Left wall of the motor nacelle on a model flying boat. It fairs the nacelle and keeps spray off the plugs inside. Measured in mm from the middle of the motor's seat: x forward along the shaft, z up.

- Stands between the floor, z -31, and the tailplane's underside, z -3.7.
- Outer face: 18.3 from the centreline from x -3 to x -49, then curving inward on radius 284 through 17°, to x -132.
- A stiff liner lies against its inner face in front and carries the motor mount. Two screws at x -10 and -23, z -15, go into it from outside; their heads, 3.8 across, must bear on the liner and not on this wall.
- As much room as possible inside, for the plugs.
- Light; wet; 100 a year.

With the liner taking the motor's load, the wall is mostly a fairing, and 3 mm foam will do. The thin sheet also suits the curve: at radius 284 its faces strain by 1.5 / 284 = 0.5%, half of what a 6 mm sheet would see, and it leaves more room for the plugs.

It is a strip 27.3 mm high that fills the space between floor and tailplane, cut flat and then curved over a form. The first 46 mm stay straight, so a flat liner can lie against them.

Two 5 mm holes let the 3.8 mm screw heads sink through to the liner. If they bore on the foam they would crush it and work loose.

The part in CadQuery (millimetres):

```python
"""Left nacelle side."""

import math
import cadquery as cq

SHEET = 6
THIN_SHEET = 3  # the same foam, for the nacelle's curved sides
NACELLE_HALF, NACELLE_TAPER_X, NACELLE_R, NACELLE_TAPER = 18.3, -49, 284, 17
FLOOR_Z, STAB_TOP = -37, 2.3
MOUNT_T = 3
MOUNT_SCREW_X, MOUNT_SCREW_Z = (-10, -23), -15
HEAD_HOLE = 5


def sin(a):
    return math.sin(math.radians(a))


def cos(a):
    return math.cos(math.radians(a))


FLOOR_TOP, STAB_UNDER = FLOOR_Z + SHEET, STAB_TOP - SHEET


def taper(angle, left=0):
    """Point on the nacelle's tapering arc, seen from above, and so far to its left."""
    r = NACELLE_R - left
    return (NACELLE_TAPER_X - r * sin(angle), NACELLE_HALF - NACELLE_R + r * cos(angle))


wall = (
    cq.Workplane("XY")
    .workplane(offset=FLOOR_TOP)
    .moveTo(-MOUNT_T, NACELLE_HALF)
    .lineTo(*taper(0))
    .threePointArc(taper(NACELLE_TAPER / 2), taper(NACELLE_TAPER))
    .lineTo(*taper(NACELLE_TAPER, THIN_SHEET))
    .threePointArc(taper(NACELLE_TAPER / 2, THIN_SHEET), taper(0, THIN_SHEET))
    .lineTo(-MOUNT_T, NACELLE_HALF - THIN_SHEET)
    .close()
    .extrude(STAB_UNDER - FLOOR_TOP)
)
holes = (
    cq.Workplane("XZ", origin=(0, NACELLE_HALF, 0))
    .pushPoints([(x, MOUNT_SCREW_Z) for x in MOUNT_SCREW_X])
    .circle(HEAD_HOLE / 2)
    .extrude(SHEET)
)

result = wall.cut(holes)
```
